- Stops a blade server's 0.6 kg sliding cover from moving back; opened with one thumb, 3 to 15 N, without tools. It must snap shut by itself as the cover comes down. Slots in the walls lead the cover back and up at 35°, and forward and down the same way.
- Datum: the cover's underside, at the wall's inner face, above the middle of the wall's slot. x runs rearward.
- Wall, 1 mm steel: slot x ±3.2 mm, from 2.7 to 5.8 mm below the cover.
- Cover, 0.76 mm steel: thumb window x ±4.9 mm, from 3.5 to 14.2 mm in from the wall. Two 2.3 mm holes at x −26 and −35 mm, 6.5 mm in, each in a dimple that stands 0.9 mm down and is 7.2 mm across.
- Nothing may stand above the cover's outer face. Memory modules stand 8.8 mm below its underside.
- Load: 20 N along x.
- Air up to 55 °C; 100,000 a year.

One moulding in PC-ABS can be foot, spring and button together. The foot takes two 2 mm thread-forming screws in bosses, with countersinks that fit over the cover's dimples.

From the foot a 16 mm arm runs to the thumb pad. It is 2.4 mm thick across the blade and 5.6 mm deep, so it bends toward the thumb and stays stiff up and down. The barb is 6 mm wide in the 6.4 mm slot and enters the wall by 0.8 mm. Freeing it takes about 4 N and strains the arm's root by about 0.7%.

The barb's underside slopes, so the wall's edge pushes it aside as the cover comes down; its flat top then stops the cover lifting. A 20 N push acts 3.6 mm off the arm's middle and bends it to 20 × 3.6 / (5.6 × 2.4² / 6) = 13 MPa.

The pad ends flush with the cover, has a round hollow for the thumb and 2.7 mm of free travel in the window.

CAD program (OpenSCAD, mm):

```openscad
/*
Cover latch. x runs rearward from the root of its arm, y from the blade's middle toward the wall, z up from the outside of
the blade's floor; the brief's datum lies at (21, 95, 49.24). The button slides inward and takes the barb out of the wall.
*/

$fn = 96;
eps = 0.01;

HALF = 96;
WIDTH = 50;
PILOT = 1.6; // for a thread-forming screw of 2
SHEET = 1.0;
THIN = 0.76;
INNER = HALF - SHEET;
COVER_Z = WIDTH - THIN;
COVER_LATCH_X = 173;
COVER_LATCH_ARM = 21;
COVER_BARB_Z = 46.4;
COVER_SCREWS = [for (x = [5, 14]) [COVER_LATCH_X - x, 88.5]];
COVER_WELL = [5.4, 0.9]; // the heads lie under flush

tip = COVER_LATCH_ARM;
under = COVER_BARB_Z;
screws = [for (p = COVER_SCREWS) [p[0] - COVER_LATCH_X, p[1]]];

module arm() {
    r = 0.6;
    translate([0, 0, under])
        linear_extrude(COVER_Z - under)
            offset(r = -r) offset(r = 2 * r) offset(delta = -r)
                polygon([
                    [-19, 84], [0, 84], [0, 90.6], [tip - 5, 90.6], [tip - 5, 82.5], [tip + 5, 82.5], [tip + 5, 94.7],
                    [tip - 5, 94.7], [tip - 5, 93], [-19, 93]
                ]);
}

module rib() {
    size = [tip + 3 + 19, 93 - 90.6];
    height = 2.8;
    inset = height * tan(0.6);
    translate([-19 + size[0] / 2, 90.6 + size[1] / 2, under])
        mirror([0, 0, 1])
            linear_extrude(height, scale = [1 - 2 * inset / size[0], 1 - 2 * inset / size[1]])
                square(size, center = true);
}

module button() {
    r = 1.2;
    translate([tip - 4, 83.5, COVER_Z - eps])
        linear_extrude(WIDTH - COVER_Z + eps)
            offset(r = r) offset(delta = -r)
                square([8, 91 - 83.5]);
}

module dimple() {
    translate([tip, 87.2, COVER_Z - 0.5])
        cylinder(h = WIDTH - COVER_Z + 0.5 + eps, d = 5);
}

module barb() {
    translate([tip - 3, 0, under])
        rotate([90, 0, 90])
            linear_extrude(6)
                polygon([[92.8, 0], [INNER + 0.8, 0], [INNER + 0.8, -0.8], [94.4, -2.8], [92.8, -2.8]]);
}

module bosses() {
    for (p = screws)
        translate([p[0], p[1], under])
            mirror([0, 0, 1])
                cylinder(h = 3.4, r1 = 5 / 2, r2 = 5 / 2 - 3.4 * tan(1));
}

module wells() {
    depth = COVER_WELL[1];
    for (p = screws)
        translate([p[0], p[1], COVER_Z - depth])
            cylinder(h = depth + eps, r1 = 7.6 / 2 - depth, r2 = 7.6 / 2 + eps);
}

module pilots() {
    for (p = screws)
        translate([p[0], p[1], under - 3.4 - eps])
            cylinder(h = COVER_Z - under + 3.4 + 2 * eps, d = PILOT);
}

difference() {
    union() {
        arm();
        rib();
        button();
        barb();
        bosses();
    }
    dimple();
    wells();
    pilots();
}
```
